- Closes the bay in the underside of a walking robot's pelvis, where an inertial sensor and its 3 mm cable sit.
- The bay's mouth is 102 mm wide and 124 mm from front to back, in a flat aluminium face. Its centre is the datum.
- From 59 mm before the centre to 6 mm behind it the mouth spreads further to both sides. It is widest 34 mm before the centre, where it reaches 90 mm from the centre line on each side. The face leaves at least 4 mm of land round it.
- The face has four M3 threads, 28 mm to each side and 63 mm before and behind the centre.
- Rubber stops of the hip joints hang from the same face and come within 66 mm of the centre line on each side. They stand 49 to 62 mm behind the centre.
- No working load; it meets dust, fingers and an occasional knock indoors.
- It comes off whenever the sensor is serviced.
- 10 a year.

The cover only keeps dust and fingers out, and ten a year pay for no mould, so it is powder-printed in PA12.

It is a shallow tray of 112 × 133 mm. That laps the mouth by 4.5 mm at front and back, and by 5 mm at the sides where the mouth is 102 mm wide, and leaves about 10 mm to the hip stops. Where the mouth spreads, the tray alone would leave an opening up to 34 mm wide and 60 mm long on each side, which lets in dust and fingers. So it has an ear on each side, 3 mm thick and flat on the face, that covers the mouth with a lap of at least 4 mm, out to 94 mm from the centre line. The ears stay over 40 mm clear of the hip stops, which stand further back. The floor is 2 mm thick and the tray 9 mm deep, which adds 7 mm of room under the bay for the cable.

The rim is 8 mm wide at the sides and 9.5 mm at front and back, where it holds the screws. Their heads sink into 8 mm wells and bear on 3 mm of nylon. The screws stand only 3.5 mm from the edge, so the wells open a little through the front and rear faces. A 4 mm chamfer runs round the lower edge, so that a knock glances off.

The part in build123d (millimetres):

```python
"""Belly cover. The origin lies in the pelvis's face, 22 mm before the centre of the mouth; y runs backward and z up."""

from collections import namedtuple
from build123d import *

Thread = namedtuple("Thread", "pitch core clear head counterbore key button")
METRIC = {
    2: Thread(0.4, 1.6, 2.4, 3.8, 4.4, 1.5, 3.5), 2.5: Thread(0.45, 2.05, 2.9, 4.5, 5.5, 2, 4.7),
    3: Thread(0.5, 2.5, 3.4, 5.5, 6.5, 2.5, 5.7), 4: Thread(0.7, 3.3, 4.5, 7, 7.5, 3, 7.6),
    5: Thread(0.8, 4.2, 5.5, 8.5, 9.5, 4, 9.5), 6: Thread(1, 5, 6.6, 10, 11, 5, 10.5),
    8: Thread(1.25, 6.8, 9, 13, 14, 6, 14),
}
COVER_WALL = 2
COVER_FOOT = 3
PELVIS_FRONT = -44
PELVIS_BACK = 88
BELLY_SCREWS = [(x, y) for x in (-28, 28) for y in (PELVIS_FRONT + 3, PELVIS_BACK - 3)]
MOUTH_SPREAD = [(-58, -26), (58, -26), (79, -12), (44, 20), (-44, 20), (-79, -12)]      # centres of the round corners where the mouth is wider
MOUTH_R, EAR_LAP = 11, 4


def disc(d, *points):
    with BuildSketch() as sketch:
        with Locations(*(points or [(0, 0)])):
            Circle(d / 2)
    return sketch.sketch


def rect(x0, x1, y0, y1, r=0):
    with BuildSketch() as sketch:
        with Locations(((x0 + x1) / 2, (y0 + y1) / 2)):
            Rectangle(abs(x1 - x0), abs(y1 - y0))
        if r:
            fillet(sketch.vertices(), r)
    return sketch.sketch


def rounded(r, *corners):
    """The outline of a band laid round circles of r."""
    with BuildSketch() as sketch:
        with BuildLine():
            Polyline(*corners, close=True)
        make_face()
        offset(amount=r)
    return sketch.sketch


def plane_of(on):
    """The sketch plane, and whether its normal runs with the axis or against it."""
    return {"z": (Plane.XY, 1), "x": (Plane.YZ, 1), "y": (Plane.XZ, -1)}[on] if isinstance(on, str) else (on, 1)


def pad(sketch, a, b, on="z", mode=Mode.ADD):
    plane, sense = plane_of(on)
    extrude((plane.offset(sense * min(a, b)) * sketch).faces(), abs(b - a), dir=plane.z_dir * sense, mode=mode)


def pocket(sketch, a, b, on="z"):
    pad(sketch, a, b, on, Mode.SUBTRACT)


def holes(points, d, a, b, on="z"):
    pocket(disc(d, *points), a, b, on)


with BuildPart() as cover:
    pad(rect(-56, 56, PELVIS_FRONT - 0.5, PELVIS_BACK + 0.5, 8), -9, 0)
    chamfer(cover.edges().group_by(Axis.Z)[0], 4)
    pad(rounded(MOUTH_R + EAR_LAP, *MOUTH_SPREAD), -COVER_FOOT, 0)      # the ears
    pocket(rect(-48, 48, PELVIS_FRONT + 9, PELVIS_BACK - 9, 6), COVER_WALL - 9, 0)
    holes(BELLY_SCREWS, METRIC[3].clear, -9, 0)
    holes(BELLY_SCREWS, 8, -9, -COVER_FOOT)

result = cover.part
```
